Under each motor of a six-rotor drone, two identical saddles sit between the motor's mounting plate and a horizontal carbon tube. Design the saddle. The datum is the tube's axis.

- Tube: 25 mm outside, 1 mm wall, easily crushed.
- Mounting plate: flat underside 18 mm above the axis, with M2.5 threads 16 mm to each side.
- A cap grips the tube from below. Its upper faces lie 0.2 mm below the axis, and long M2.5 screws run up through it to the plate.
- The saddles' middles lie 16 mm before and behind the motor's axis. Both must stay inside a ring of 61.4 mm bore round that axis.
- Load on the pair: 22 N of thrust upward, and 0.55 N m about the motor's axis.
- Yearly need: 2,400.

The motor's torque reaches the tube as a sideways push: 0.55 N m over 32 mm is 17 N a saddle. That is small, so the tube's thin wall decides the shape.

I mill the saddle from 5 mm flat bar in 6061-T6. It is a block 38 mm wide with a half-round seat of 12.5 mm radius, which spreads the grip round the tube. The legs end 0.2 mm above the axis. With the cap's 0.2 mm that leaves a gap of 0.4, so the screws pinch the tube, but the faces meet before they can crush it.

Over the tube 5.5 mm of metal remains. The two 2.9 mm screw holes keep 2 mm to the seat and 1.5 mm to the outside. The outer corners come 26.5 mm from the motor's axis, inside the ring's 30.7.

The model, in build123d:

```python
"""Tube clamp. The saddle under the motor mount; the tube runs along z through the origin."""

from build123d import *

CLEAR = {2: 2.4, 2.5: 2.9, 3: 3.4}
ARM_Z = 349
TUBE_D = 25
POD_TOP = 371
MOUNT_T = 4
CLAMP_PITCH, CLAMP_W, CLAMP_T, CLAMP_GAP = 32, 38, 5, 0.4  # saddle and cap close the gap before they can crush the tube
CLAMP_H = POD_TOP - MOUNT_T - ARM_Z
BASE = (Align.CENTER, Align.CENTER, Align.MIN)
SIDES = (1, -1)


def hole(at, along, d, depth):
    return {"at": list(at), "along": list(along), "d": d, "depth": depth}


def drill(holes):
    """Cuts the holes from the piece that is being built."""
    for h in holes:
        with Locations(Plane(tuple(h["at"]), z_dir=tuple(h["along"]))):
            Cylinder(h["d"] / 2, h["depth"], align=BASE, mode=Mode.SUBTRACT)
            if "tap" in h:
                Cylinder(h["tap"] / 2, h["tap_depth"], align=BASE, mode=Mode.SUBTRACT)


def clamp_holes(height):
    return [hole((s * CLAMP_PITCH / 2, height, CLAMP_T / 2), (0, -1, 0), CLEAR[2.5], height) for s in SIDES]


with BuildPart() as saddle:
    with BuildSketch():
        with Locations((0, CLAMP_GAP / 2)):
            Rectangle(CLAMP_W, CLAMP_H - CLAMP_GAP / 2, align=(Align.CENTER, Align.MIN))
        Circle(TUBE_D / 2, mode=Mode.SUBTRACT)
    extrude(amount=CLAMP_T)
    drill(clamp_holes(CLAMP_H))

result = saddle.part
```
